Needed: 20 elevators a year for a small UAV that flies in sun and showers.

The elevator hangs between two lugs whose inner faces are 283 mm apart, on a 2 mm carbon rod that passes right through it. The stabilizer's rear edge is a flat face 16 mm high, 7.5 mm ahead of the hinge line. Beyond each lug stands a rudder, 15 mm thick at its nose and 83 mm long behind its own upright hinge, which swings ±25° and so comes in over the elevator's end. That hinge is 14.5 mm outside the lug's inner face and 6.5 mm behind the elevator's hinge line; the rudder's lower edge is 6.5 mm above that line. Requirements:
- Swing ±20° without touching, with an even gap.
- Stay free when it grows in the heat, up to 40 °C; the lugs keep their distance.
- Take a glued horn, 2 mm thick, centred 12.5 mm right of the middle. Its foot reaches from 4 to 16 mm behind the hinge line and 2 mm below it.
- Pass up to 0.20 N m from the horn.
- About 0.014 m² of area, and as little mass behind the hinge as possible.

The nose is a half-round of 6.5 mm about the hinge line, so the gap to the stabilizer stays 1 mm at every angle. The width is 281 mm, 1 mm short at each end. PA12 grows about 0.8 mm over that length in 30 °C, so it stays free.

The torque enters at one horn and has to reach the whole width. A closed hollow section does this with a wall of only 0.75 mm, and four 1 mm ribs keep it from caving in. Its flanks bow out slightly for stiffness, and it runs 43 mm behind the hinge, with rear corners of 32 mm radius. Square corners would strike the rudders when these swing in and the elevator is up; the round ones pass them with about 2 mm to spare.

Sintering makes the closed hollow in one piece, with 4.5 mm holes in ribs and ends to pour out the powder. It stands with the hinge line upright. Only the end bosses, 6 mm long, bear on the rod and are drilled to 2.05 mm. Between them the bore is wider, so it cannot bind. The horn's slot has walls of its own.

CAD program (FreeCAD, mm):

```python
"""Elevator."""

import math
import FreeCAD as App
import Part
from FreeCAD import Vector

SKIN = 0.7
END_RIB = 0.8
GAP, PLAY, BOND = 0.5, 0.3, 0.15  # round control surfaces; on the size of a sliding fit; a glue line
POWDER_HOLE = 4.5
HINGE_D = 2
HINGE_BORE = 2.05
HINGE_BOSS = 6
BOOM_X = 156
TAIL_W = 23
STAB_HALF = BOOM_X - TAIL_W / 2
ELEVATOR_R = 6.5
ELEVATOR_CHORD = 43
ELEVATOR_CORNER = 32
LUG_T = 3
ELEVATOR_SPAN = 2 * (STAB_HALF - LUG_T - 2 * GAP)  # it grows in the sun, while the carbon spar holds the stabilizer to its length
SERVO_TOP = 8
ARM_T = 2
ARM_RISE = 2.5
HORN_FOOT = (-16, -4)
HORN_DEPTH = 2
ELEVATOR_BAY = dict(ear=2)
X = Vector(1, 0, 0)
Z = Vector(0, 0, 1)
FAR = 400
ALL = (-FAR, FAR)


def about(middle, size):
    return middle - size / 2, middle + size / 2


def block(x, y, z):
    """A box between the given faces."""
    return Part.makeBox(x[1] - x[0], y[1] - y[0], z[1] - z[0], Vector(x[0], y[0], z[0]))


def holes(shape, spots, along, d, depth):
    """Cut cylinders that start at the spots."""
    for spot in spots:
        shape = shape.cut(Part.makeCylinder(d / 2, depth, Vector(*spot), along))
    return shape


def prism(face, span):
    """The face, drawn on the YZ plane and extruded between two distances from it."""
    return face.translated(X * span[0]).extrude(X * (span[1] - span[0]))


def surface_section(r, chord, droop, bulge, inset=0.0):
    """A round nose and two flanks; droop lays the underside flat, bulge fills the flanks out."""
    tail = 0.3 if inset else 0.6
    end = chord - (inset + tail - 0.6) / ((r - 0.6) * (1 + 4 * bulge) / chord)
    middle = -droop * end / chord
    r -= inset
    flanks = {}
    for side in (-1, 1):
        a, b = Vector(0, 0, side * r), Vector(0, -end, middle + side * tail)
        flanks[side] = Part.Arc(a, (a + b) * 0.5 + Z * (side * bulge * (r - tail)), b).toShape()
    nose = Part.Arc(Vector(0, 0, -r), Vector(0, r, 0), Vector(0, 0, r)).toShape()
    back = Part.LineSegment(Vector(0, -end, middle + tail), Vector(0, -end, middle - tail)).toShape()
    return Part.Face(Part.Wire([nose, flanks[1], back, flanks[-1]]))


def surface_plan(span, chord, corner, ends, z, inset=0.0):
    """The outline seen from above, as a solid between two heights."""
    low = -chord - 0.5 + inset
    plan = block(about(0, span - 2 * inset), (low, 20), z)
    corners = [
        e for e in plan.Edges
        if abs(e.CenterOfMass.y - low) < 0.001
        and abs(e.CenterOfMass.x) > 1
        and math.copysign(1, e.CenterOfMass.x) in ends
    ]
    return plan.makeFillet(corner - inset, corners)


def arm_plane(bay):
    """How far along the servo's axis its arm lies from the middle of the bay."""
    return bay["ear"] + SERVO_TOP + ARM_RISE


span = ELEVATOR_SPAN
r = ELEVATOR_R
chord = ELEVATOR_CHORD
horn_x = arm_plane(ELEVATOR_BAY)
droop = 0.0
bulge = 0.15
corner = ELEVATOR_CORNER
ends = (-1, 1)
open_ends = (-1, 1)

vent = (-r - 3, -droop * (r + 3) / chord)
count = round(span / 60)

room = prism(surface_section(r, chord, droop, bulge, SKIN + 0.05), about(0, span))
room = room.common(surface_plan(span, chord, corner, ends, about(0, 4 * r), END_RIB))
for k in range(1, count):
    room = room.cut(block(about(span * (k / count - 0.5), 1), ALL, ALL))
for side in (-1, 1):
    room = holes(room, [(side * span / 2, 0, 0)], X * -side, HINGE_D + 3, HINGE_BOSS)
room = room.cut(block(about(horn_x, ARM_T + 2.2), (HORN_FOOT[0] - 1.2, HORN_FOOT[1] + 1.2), ALL))

surface = prism(surface_section(r, chord, droop, bulge), about(0, span))
surface = surface.common(surface_plan(span + 0.02, chord, corner, ends, about(0, 4 * r)))
surface = surface.cut(room)
surface = holes(surface, [(-span / 2 - 1, 0, 0)], X, HINGE_BORE, span + 2)
surface = holes(surface, [(HINGE_BOSS + 1 - span / 2, 0, 0)], X, HINGE_BORE + PLAY, span - 2 * HINGE_BOSS - 2)
for k in range(1, count):  # ways for the powder
    surface = holes(surface, [(span * (k / count - 0.5) - 0.6, *vent)], X, POWDER_HOLE, 1.2)
surface = holes(surface, [(side * span / 2 - END_RIB - 0.1, *vent) for side in open_ends], X, POWDER_HOLE, 2 * END_RIB + 0.2)
surface = surface.cut(block(about(horn_x, ARM_T + PLAY), (HORN_FOOT[0] - BOND, HORN_FOOT[1] + BOND), (-HORN_DEPTH, 2 * r)))

result = surface.removeSplitter()
Part.show(result)
```
